- One of two posts that carry a lifting yoke above a robot's head.
- Datum: top of an M6 washer, z = 0, on which the part stands.
- Below the washer (1.6 mm): a 5 mm plate with a 6.6 hole, then a 12 mm aluminium pillar with an M6 thread, 13.6 deep.
- Above: the yoke, 6 mm thick, 9 mm hole, underside at z = 54.4. Its height must be adjustable by a few millimetres to level it, and it is held by M8 nuts 6.8 high.
- A balancer pulls the yoke with 255 N, up to 15° off plumb. Per post: 128 N up and 33 N sideways.
- The joint at z = 0 must never open. Only side access for tightening.
- Shop air with oil mist. 4,000 a year.

The sideways pull bends the foot by 33 N x 57 mm = 1.9 N m. To keep the shoulder shut, the M6 stud is tightened to 7 N m, about 5.8 kN, and the 10 mm shoulder then stays closed up to about 10 N m.

That preload sets the material. In the thread's relief, 4.7 mm across, it makes 335 MPa, which would stretch common aluminium or mild steel. Quenched and tempered 42CrMo4 stands it. The reliefs are rounded by 0.75 mm so that no crack starts there.

The stud is 18 mm long and enters the pillar by 11.4. Two flats, 8 mm across, take a spanner from the side. The upper 40 mm carry an M8 thread. With a nut below and one above, the yoke can go up by almost 15 mm or down by 2 to 3. The part is turned from bright bar, its flats are milled, and it is blackened.

The part in OpenSCAD (millimetres):

```openscad
// Yoke pillar.

$fn = 96;

BREAK = 0.3;
STUD_D = 6;
STUD_PITCH = 1;
STUD_CHAMFER = 0.6;
THREAD_D = 8;
THREAD_PITCH = 1.25;
THREAD_CHAMFER = 0.8;
ROD_D = 10;
ROD_H = 82;
ROD_STUD = 18;
ROD_THREAD = 40;
ROD_FLATS = 8;
ROD_FLAT_L = 10;
ROD_FLAT_Z = 9;
// the rounded relief of each thread; its depth in pitches
RELIEF_L = 3;
RELIEF_R = 0.75;
RELIEF_DEPTH = 0.65;
eps = 1;

// Corners of a thread's relief, from its shoulder up (side 1) or down.
function relief(d, pitch, shoulder, side) =
    let (depth = RELIEF_DEPTH * pitch)
    [
        [d / 2 - depth, shoulder],
        [d / 2 - depth, shoulder + side * (RELIEF_L - depth)],
        [d / 2, shoulder + side * RELIEF_L]
    ];

function reversed(points) = [for (i = [len(points) - 1 : -1 : 0]) points[i]];

// Half section of the rod, its only inner corners those of the reliefs.
module outline() {
    neck = ROD_H - ROD_THREAD;
    intersection() {
        offset(r = -RELIEF_R) offset(delta = RELIEF_R)
            polygon(concat(
                [
                    [-eps, -ROD_STUD],
                    [STUD_D / 2 - STUD_CHAMFER, -ROD_STUD],
                    [STUD_D / 2, -ROD_STUD + STUD_CHAMFER]
                ],
                reversed(relief(STUD_D, STUD_PITCH, 0, -1)),
                [
                    [ROD_D / 2 - BREAK, 0],
                    [ROD_D / 2, BREAK],
                    [ROD_D / 2, neck - BREAK],
                    [ROD_D / 2 - BREAK, neck]
                ],
                relief(THREAD_D, THREAD_PITCH, neck, 1),
                [
                    [THREAD_D / 2, ROD_H - THREAD_CHAMFER],
                    [THREAD_D / 2 - THREAD_CHAMFER, ROD_H],
                    [-eps, ROD_H]
                ]
            ));
        translate([0, -ROD_STUD - eps])
            square([ROD_D, ROD_STUD + ROD_H + 2 * eps]);
    }
}

// Steel. Tightened by its flats to 7 N m, about 6 kN, its shoulder stays shut up to 10 N m;
// the balancer's pull, 15 degrees off plumb, gives 1.8 with the yoke at its lowest to 2.4 at its highest.
module yoke_pillar() {
    difference() {
        rotate_extrude() outline();
        for (side = [-1, 1])
            translate([side * ROD_D / 2, 0, ROD_FLAT_Z])
                cube([ROD_D - ROD_FLATS, ROD_D + 2 * eps, ROD_FLAT_L], center = true);
    }
}

yoke_pillar();
```
